A robot arm's cable bundle runs outside its joints in a soft sleeve 41 mm across, and is gripped at four places so that the joint's movement doesn't pull on the wires inside. Design the loose half of that grip. The fixed half meets it in a plane through the sleeve's centre and has two M5 threads, 29 mm to either side of that centre, with at least 11 mm of usable depth. Under its ends the bundle is wound with rubber tape, so it can be squeezed a little. The sleeve flexes right beside the clamp at every move, and fitters open it whenever the cables are changed. With four to a robot, 6,000 are needed a year.

The cap must squeeze a soft sleeve evenly and come off easily. It is milled from a 6061-T6 block, tumbled to take off the edges beside the moving sleeve, and anodised.

It measures 70 × 24 mm and is 14 mm wide along the sleeve. The half-round is cut to 40 mm diameter, 1 mm less than the sleeve, so closing the halves grips it. That leaves 4 mm of metal behind the sleeve's crown.

The threads' depth decides the screw seats. I sink the heads 8 mm, which leaves 16 mm under them. A standard M5 × 25 then enters the other half by 9 mm and doesn't bottom in 11 mm. The 5.5 mm holes stand 6.25 mm clear of the half-round.

The model, in build123d:

```python
"""Clamp cap. The origin is in the middle of its back, where the screw heads go in; the sleeve runs along z, and its centre is at y = 24, where the halves meet."""

import math
from collections import namedtuple
from build123d import *

Cut = namedtuple("Cut", "kind way level spots size depth pitch", defaults=(None,))
GROUND = Location()
LEAD_IN = 0.5
PITCH = {3: 0.5, 4: 0.7, 5: 0.8, 6: 1, 8: 1.25, 10: 1.5, 12: 1.75, 16: 2}
CLEAR = {3: 3.4, 4: 4.5, 5: 5.5, 6: 6.6, 8: 9, 10: 11, 16: 18}
DRILL_POINT = 140
COVER_Y = -158  # the foot of the fixed half, in the robot's y; both halves are as high as the sleeve's centre stands above it
SLEEVE_D, SLEEVE_Y = 41, -134
CLAMP, CLAMP_SCREWS = (70, 14, SLEEVE_Y - COVER_Y), 58  # length, thickness, height
CLAMP_BORE = SLEEVE_D - 1
CLAMP_CUTS = {"through": Cut("tap", "+Y", CLAMP[2], [(side * CLAMP_SCREWS / 2, 0) for side in (1, -1)], 5, CLAMP[2] + 2)}
CLAMP_CAP_CUTS = {"heads": Cut("spot", "-Y", 0, CLAMP_CUTS["through"].spots, 9.5, 8), "screws": Cut("drill", "-Y", 8, CLAMP_CUTS["through"].spots, CLEAR[5], 17)}
WAYS = {"+X": (1, 0, 0), "-X": (-1, 0, 0), "+Y": (0, 1, 0), "-Y": (0, -1, 0), "+Z": (0, 0, 1), "-Z": (0, 0, -1)}


def facing(way, level, spot=(0, 0), spin=0):
    """A place on a face that looks toward `way`, with its z along that way."""
    origin = list(spot)
    origin.insert("XYZ".index(way[1]), level)
    return Location(Plane(origin, (0, 1, 0) if way[1] == "X" else (1, 0, 0), WAYS[way])) * Rot(0, 0, spin)


def rounded(corners):
    """A face inside (u, v, corner radius) points."""
    points, arcs = [Vector(u, v) for u, v, _ in corners], []
    for k, (*_, radius) in enumerate(corners):
        here = points[k]
        back, ahead = (points[k - 1] - here).normalized(), (points[(k + 1) % len(points)] - here).normalized()
        half = math.acos(back.dot(ahead)) / 2
        leg = radius / math.tan(half)
        arcs.append((here + back * leg, here + (back + ahead).normalized() * (radius / math.sin(half) - radius), here + ahead * leg) if radius else (here,))
    return chained(arcs)


def chained(arcs):
    edges = []
    for arc, after in zip(arcs, arcs[1:] + arcs[:1]):
        if len(arc) == 3:
            edges.append(Edge.make_three_point_arc(*arc))
        edges.append(Edge.make_line(arc[-1], after[0]))
    face = Face(Wire(edges))
    return face if face.normal_at().Z > 0 else chained([arc[::-1] for arc in arcs[::-1]])


def oblong(u0, u1, v0, v1, radius=0):
    return rounded([(u0, v0, radius), (u1, v0, radius), (u1, v1, radius), (u0, v1, radius)])


def centred(spot, length, width, radius=0):
    return oblong(spot[0] - length / 2, spot[0] + length / 2, spot[1] - width / 2, spot[1] + width / 2, radius)


def disc(radius, spot=(0, 0)):
    return Face(Wire.make_circle(radius, Plane((*spot, 0))))


def spun(points):
    """The solid that (radius, z) points sweep about z."""
    return Solid.revolve(Face(Wire.make_polygon([(r, 0, z) for r, z in points])), 360, Axis.Z)


def pitch_of(cut):
    return cut.pitch or PITCH[cut.size]


def pilot_hole(cut):
    """Diameter and depth of the drill that goes before a tap or reamer."""
    if cut.kind == "tap":
        return round(cut.size - pitch_of(cut) + 0.01, 1), cut.depth + 2 * pitch_of(cut)
    return (cut.size - (0.2 if cut.size < 13 else 0.25), cut.depth + 1) if cut.kind == "ream" else (cut.size, cut.depth)


def swept(cut):
    """What the tools take out at one spot of a feature, below z = 0."""
    if cut.kind in ("face", "pocket"):
        return Solid.extrude(centred((0, 0), *cut.size), (0, 0, -cut.depth))
    if cut.kind == "spigot":
        inner, outer = (d / 2 for d in cut.size)
        return spun([(inner - LEAD_IN, 0), (outer, 0), (outer, -cut.depth), (inner, -cut.depth), (inner, -LEAD_IN)])
    r = cut.size / 2
    mouth = [(r + LEAD_IN, 0), (r, -LEAD_IN)] if cut.kind == "bore" else [(r, 0)]
    if cut.kind in ("bore", "spot"):
        return spun([(0, 0), *mouth, (r, -cut.depth), (0, -cut.depth)])
    drill, deep = pilot_hole(cut)
    point = drill / 2 / math.tan(math.radians(DRILL_POINT / 2))
    return spun(list(dict.fromkeys([(0, 0), *mouth, (r, -cut.depth), (drill / 2, -cut.depth), (drill / 2, -deep), (0, -deep - point)])))


def machine(cuts, frame=GROUND):
    """Takes a table of machined features out of the part that is being built, one after another."""
    for cut in cuts.values():
        tool = swept(cut)
        add([frame * facing(cut.way, cut.level, spot) * tool for spot in cut.spots], mode=Mode.SUBTRACT)


def pierce(spots, diameter):
    """Holes in the sketch that is being drawn."""
    add([disc(diameter / 2, spot) for spot in spots], mode=Mode.SUBTRACT)


cuts = CLAMP_CAP_CUTS

length, thickness, height = CLAMP
with BuildPart() as half:
    with BuildSketch():
        add(oblong(-length / 2, length / 2, 0, height, 1))
        pierce([(0, height)], CLAMP_BORE)
    extrude(amount=thickness / 2, both=True)
    machine(cuts)

result = half.part
```
